You are to link an air piston to a crosshead in a prosthetic knee. It strokes 26 mm at every deep bend and some way at every step, for years.

Take the crosshead's cross pin as datum, measuring down. The pin is 4.96 mm thick, loose in its hole until your part locks it. The crosshead is 18 mm across, its foot is at 9.5 mm, and it can be bored and tapped along its axis. The piston has a seat at 57.4 mm, 8 mm across and 2 mm deep, with a 5.5 mm hole for a screw from below. In between, the rod runs through a fixed bush of 8 mm bore and an O-ring.

Air of up to 20 bar acts on a 30 mm bore: 1.4 kN of push, 1.3 kN of pull. A separate shoe takes the side load. Damp air gets in from outside. Yearly need: 1,000.

Seal and bush both run on this surface, in damp air, so it is stainless 420, hardened and ground to 7.96 mm. That leaves 0.04 mm in the bush.

The upper end is an M6 × 1 stud that also locks the cross pin. From the piston's seat at 57.4 mm to the pin's underside at 2.5 mm is 54.9 mm, and the rod is exactly that long. Its shoulder stops 0.3 mm short of the crosshead, so the tip meets the pin first and clamps it. Push then goes straight from tip to pin.

Pull goes through the thread. Its relief groove, 4.7 mm across, is the weakest section: 1.3 kN on 17 mm² is about 76 MPa. Push crosses the groove too, and its 1.4 kN makes about 81 MPa the other way. The clamping force adds nothing there, as it runs only between tip and thread.

That load reverses at every step for years, and cracks can start in square corners: left sharp, at 0.1 mm, they would raise the stress about fourfold. So both corners of the groove's floor have a radius of 0.4 mm, which keeps the peak to about two and a half times the mean, or 200 MPa.

The lower end is tapped M5, 12 mm deep, for the piston's screw, and is chamfered to enter the seat. Each half is turned from its own end, with stock on the running length for grinding.

The model, in CadQuery:

```python
"""Piston rod, stud up; z = 0 is its lower end, in the piston's seat.

CRANK_AT, CROSSHEAD_Z and PISTON_TOP are measured from the knee axis, CROSSHEAD_FOOT from the cross pin; up is positive.
"""

import math
import cadquery as cq

BREAK = 0.5  # edge chamfer
PLAY = 0.04  # running clearance, taken off the shaft
KNEE_SETBACK = 12  # knee axis behind the load line
LINE = -KNEE_SETBACK  # the load line
CRANK_AT = (19.5, -3.5)
STRUT_LENGTH = 51
STRUT_EYE = 5
CROSSHEAD_Z = CRANK_AT[1] - math.sqrt(STRUT_LENGTH**2 - (CRANK_AT[0] - LINE) ** 2)
JOURNAL_R = (STRUT_EYE - PLAY) / 2
CROSSHEAD_FOOT = -9.5
PISTON_TOP = -99
PISTON_RECESS = 2
ROD_D = 8
ROD_THREAD = 6
ROD_SCREW_D = 5
ROD_TAP = 12
ROD_GAP = 0.3  # its shoulder stays clear of the crosshead, so that its tip clamps the wrist pin
ROD_R = (ROD_D - PLAY) / 2
ROD_LENGTH = CROSSHEAD_Z + CROSSHEAD_FOOT - ROD_GAP - PISTON_TOP + PISTON_RECESS
STUD_END = CROSSHEAD_Z - JOURNAL_R - PISTON_TOP + PISTON_RECESS
ROD_SECTION = [
    (0, 0), (ROD_R - BREAK, 0), (ROD_R, BREAK), (ROD_R, ROD_LENGTH - BREAK), (ROD_R - 0.2, ROD_LENGTH), (ROD_THREAD / 2, ROD_LENGTH),
    (ROD_THREAD / 2, STUD_END - 0.7), (ROD_THREAD / 2 - 0.7, STUD_END), (0, STUD_END),
]
ROD_RELIEF = (ROD_THREAD / 2 - 0.65, ROD_LENGTH, 1.5)
ROD_RELIEF_R = 0.4  # both corners of the groove's floor, as the load reverses there at every step


def groove_section(groove, open_to, radius):
    """A groove whose floor has round corners."""
    floor, foot, width = groove
    return (
        cq.Workplane("XZ")
        .moveTo(floor + radius, foot)
        .lineTo(open_to, foot)
        .lineTo(open_to, foot + width)
        .lineTo(floor + radius, foot + width)
        .tangentArcPoint((floor, foot + width - radius), relative=False)
        .lineTo(floor, foot + radius)
        .tangentArcPoint((floor + radius, foot), relative=False)
        .close()
    )


relief = groove_section(ROD_RELIEF, ROD_D, ROD_RELIEF_R).revolve(360, (0, 0, 0), (0, 1, 0))

rod = (
    cq.Workplane("XZ")
    .polyline(ROD_SECTION)
    .close()
    .revolve(360, (0, 0, 0), (0, 1, 0))
    .cut(relief)
    .cut(cq.Workplane("XY").circle(ROD_SCREW_D / 2).extrude(ROD_TAP))
    .cut(cq.Workplane("XY").circle(ROD_SCREW_D / 2 - 0.4).extrude(ROD_TAP + 2.5))
)

result = rod
```
